Holds the video antenna behind the tail of a quadcopter, away from battery and boards. Datum: midway between two posts, on the floor plate; y to the rear, z up.

1. The posts stand at x ±11.5. They are 4.7 mm brass hexagons at any angle, 25 mm long, and the deck plate above must still bear on them.
2. The deck plate ends at y 5.5 and the floor plate at y 7.
3. A 1/4-36 SMA bulkhead (6.35 mm) points upward, at y 37 or more. Its lead must reach the body from below.
4. Propeller discs of 101.6 mm radius turn about x ±128.3, y 45.8; keep 15 mm clear in plan.
5. Nothing beyond y 75 or above z 36.
6. The antenna gets knocked in hard landings, so the part has to give and spring back.

Yearly need: 2,000.

A part that must yield and recover suggests TPU, and 2,000 a year suits an injection mould.

Two 9.8 mm sleeves push over the posts. Lands of 5.2 mm grip the 5.43 mm corners at any angle. The sleeves are 25.2 mm tall, so the deck squeezes them by 0.2 mm before it meets the brass.

Two walls, 2.4 mm thick at floor level and down to 1.6 mm at the top ahead of the roof, run back from them and close in from 18.2 to 16.4 mm overall, which leaves 18 mm to the discs. Their lower edges rise at 26.5° and are tied by a blended cross; the lead runs between the walls. The upper edge starts to rise at y 6, behind the deck.

A 2.5 mm roof, falling 14°, carries the antenna at y 41. Its hole stands upright so that a core pin can form it along the draw. The connector sits square to the roof and needs 6.35 cos 14° + 2.5 sin 14° = 6.77 mm; the hole is 6.8 mm. Walls and sleeves have 0.75° of draft.

CAD program (CadQuery, mm):

```python
"""Antenna bracket. Two walls rise from the rear posts to a roof that takes the antenna; a cross ties their lower edges."""

from math import cos, radians, sin, tan
import cadquery as cq

POST_H = 25
REAR_POST = (11.5, 82.5)
GRIP_D, GRIP_L = 5.2, 2.5  # a land at each end grips the post's corners, which are 5.43 across
RELIEF_D = 5.5  # clear of the corners between the lands, so that fingers can push it on
SLEEVE_LEAD_IN = 0.3
SLEEVE_H = POST_H + 0.2  # the plates squeeze the sleeves and then bear on the standoffs
DRAFT = 0.75  # degrees
BRACKET_SLEEVE_D = 9.8
BRACKET_HALF, BRACKET_TIP_HALF, BRACKET_WALL = 9.1, 8.2, 2.4  # the walls close in toward the tip
BRACKET_FOOT, BRACKET_RISE = 3.5, 26.5  # where the lower edge leaves the floor, and its angle
BRACKET_L, BRACKET_BOW, BRACKET_TIP_R = 51.5, 1.2, 2.5
BRACKET_SHOULDER = 6  # the upper edge starts to rise behind the top plate's ears
ROOF_Y, ROOF_Z, ROOF_FALL, ROOF_T = 32, 30.3, 14, 2.5  # ridge of the roof, and its angle
ROOF_EDGE_R = 0.5
LIP_AT, LIP_LEAN = 1, 3  # the roof's front face, along the roof, and its angle from upright
SMA_HOLE, SMA_AT = 6.8, 9.5  # clears an SMA bulkhead, 1/4-36, square to the roof; the hole stands upright
BRACE_AT, BRACE_ANGLE, BRACE_W, BRACE_T = 23.5, 45, 2, 2.4  # along the lower edge
BRACE_BLEND, BRACE_CORNER_R = 5, 0.8  # where the cross runs into the walls, and inside its two triangles


def both_sides(x, y):
    return [(x, y), (-x, y)]


def four_corners(x, y):
    return [(x, y), (-x, y), (-x, -y), (x, -y)]


def tilted(origin, angle):
    """A plane whose normal is Z, turned about X."""
    return cq.Plane(origin, (1, 0, 0), (0, -sin(radians(angle)), cos(radians(angle))))


def above(plane, offset=0):
    """A block that fills the space on the plane's upper side."""
    size = 4 * BRACKET_L
    return cq.Workplane(plane).workplane(offset=offset).box(size, size, size, centered=(True, True, False))


BRACKET_POSTS = both_sides(REAR_POST[0], 0)
BRACKET_H = ROOF_Z + ROOF_T  # room for the whole bracket
UNDERSIDE = tilted((0, BRACKET_FOOT, 0), BRACKET_RISE)
ROOF = tilted((0, ROOF_Y, ROOF_Z), -ROOF_FALL)
LIP = tilted(ROOF.toWorldCoords((0, LIP_AT, 0)), -90 - LIP_LEAN)


def near(vertices, points):
    """The vertex nearest to each point."""
    return [min(vertices, key=lambda v: (v.Center() - cq.Vector(*p)).Length) for p in points]


def post_bore():
    """Round bore for a standoff: from each end a lead-in, a gripping land and a ramp to the relief."""
    land_end = SLEEVE_LEAD_IN + GRIP_L
    lower = [(GRIP_D / 2 + SLEEVE_LEAD_IN, 0), (GRIP_D / 2, SLEEVE_LEAD_IN), (GRIP_D / 2, land_end), (RELIEF_D / 2, land_end + SLEEVE_LEAD_IN)]
    return (
        cq.Workplane("XZ")
        .polyline([(0, 0), *lower, *[(r, SLEEVE_H - z) for r, z in reversed(lower)], (0, SLEEVE_H)])
        .close()
        .revolve(360, (0, 0, 0), (0, 1, 0))
    )


def between_walls():
    """The plan of the room between the bracket's walls."""
    rear = both_sides(BRACKET_HALF - BRACKET_WALL, 0)
    front = both_sides(BRACKET_TIP_HALF - BRACKET_WALL, BRACKET_L)
    return cq.Workplane("XY").polyline([*reversed(rear), *front]).close()


def brace_face():
    """The bracket's cross, blended into a rail that lies within each wall."""
    rail = BRACKET_HALF - BRACKET_WALL
    face = (
        cq.Sketch()
        .rect(BRACE_W, BRACKET_L, angle=BRACE_ANGLE)
        .rect(BRACE_W, BRACKET_L, angle=-BRACE_ANGLE)
        .rect(2 * rail, BRACKET_L, mode="i")
        .push(both_sides(rail + BRACKET_WALL / 2, 0))
        .rect(BRACKET_WALL, BRACKET_L)
        .clean()
        .reset()
        .faces()
        .val()
    )
    outline = face.outerWire()
    outline = outline.fillet2D(BRACE_BLEND, near(outline.Vertices(), four_corners(rail, rail + BRACE_W)))
    triangles = [wire.fillet2D(BRACE_CORNER_R, wire.Vertices()) for wire in face.innerWires()]
    return cq.Face.makeFromWires(outline, triangles)


def under_roof():
    """The bracket's room for the antenna socket, open downward, with the socket's hole."""
    hole = cq.Workplane("XY", origin=ROOF.toWorldCoords((0, SMA_AT, 0)).toTuple()).cylinder(4 * ROOF_T, SMA_HOLE / 2)
    return (
        between_walls()
        .extrude(BRACKET_H, taper=DRAFT)
        .intersect(above(LIP))
        .cut(above(ROOF, -ROOF_T))
        .union(hole)
    )


tip = both_sides(BRACKET_TIP_HALF, BRACKET_L - BRACKET_BOW)
beyond = BRACKET_L + BRACKET_BOW

# between the walls and ahead of the roof, less the cross
brace_place = cq.Location((0, 0, -BRACE_T)) * cq.Location(UNDERSIDE) * cq.Location((0, BRACE_AT, 0))
brace = cq.Solid.extrudeLinear(brace_face().moved(brace_place), cq.Vector(0, 0, 2 * BRACE_T))
room = between_walls().extrude(BRACKET_H, taper=-DRAFT).cut(above(LIP)).cut(cq.Workplane(obj=brace))

plan = (
    cq.Sketch()
    .segment(tip[1], (-BRACKET_HALF, 0))
    .segment((-BRACKET_HALF, 0), (BRACKET_HALF, 0))
    .segment((BRACKET_HALF, 0), tip[0])
    .arc(tip[0], (0, BRACKET_L), tip[1])
    .assemble()
    .reset()
    .vertices(">Y")
    .fillet(BRACKET_TIP_R)
    .reset()
)
side = (
    cq.Workplane("YZ")
    .polyline([(0, 0), (beyond, 0), (beyond, ROOF_Z - (beyond - ROOF_Y) * tan(radians(ROOF_FALL))), (ROOF_Y, ROOF_Z),
               (BRACKET_SHOULDER, SLEEVE_H), (0, SLEEVE_H)])
    .close()
    .extrude(2 * BRACKET_HALF, both=True)
)
sleeves = cq.Workplane("XY").pushPoints(BRACKET_POSTS).circle(BRACKET_SLEEVE_D / 2).extrude(SLEEVE_H, taper=DRAFT)

bracket = (
    cq.Workplane("XY")
    .placeSketch(plan)
    .extrude(BRACKET_H, taper=DRAFT)
    .intersect(side)
    .faces(">>Z[-1] or >>Z[-2]")  # the two slopes
    .edges("not |X")
    .fillet(ROOF_EDGE_R)
    .cut(room)
    .cut(under_roof())
    .union(sleeves)
    .intersect(above(UNDERSIDE))
)
for x, y in BRACKET_POSTS:
    bracket = bracket.cut(post_bore().translate((x, y, 0)))

result = bracket
```
